- Closes the top of a hob burner's flame ring, so that the gas leaves only through the ring's side ports.
- The ring is brass: 60 mm bore, 74 mm outside, with a flat top face.
- Its 3 mm ports have their centres 6 mm below that face, and must stay open.
- A pan stands 42 mm above the ring.
- The gas and air inside push up with less than 100 Pa.
- The user lifts the cap off to clean the burner, without tools. It runs at up to 450 °C.
- 1,500 a year.

Weight alone can hold this cap. A 74 mm disc, 3 mm thick, with a 3 mm spigot below weighs about 180 g, or 1.8 N. Over the 60 mm bore that balances some 630 Pa, well above the 100 Pa inside, so it needs no catch and lifts straight off.

The spigot is 59.7 mm in diameter and centres the cap with 0.3 mm of play. The ports' upper edges are 4.5 mm below the ring's top, so a 3 mm spigot leaves them 1.5 mm clear. A 0.5 mm chamfer helps it find the bore.

I turn it from 75 mm brass bar. Cap and ring then expand alike and the play stays, and 450 °C is far below brass's melting point. The disc matches the ring's outside, so no ledge hangs over the flames.

CAD program (CadQuery, mm):

```python
"""Burner cap."""

import cadquery as cq

HOB_RING = 74
RING_BORE = 60

r = RING_BORE / 2 - 0.15

# A profile of (radius, height) revolved about the Z axis.
cap = (
    cq.Workplane("XZ")
    .polyline([(0, -3), (r - 0.5, -3), (r, -2.5), (r, 0), (HOB_RING / 2, 0), (HOB_RING / 2, 3), (0, 3)])
    .close()
    .revolve(360, (0, 0, 0), (0, 1, 0))
)

result = cap
```
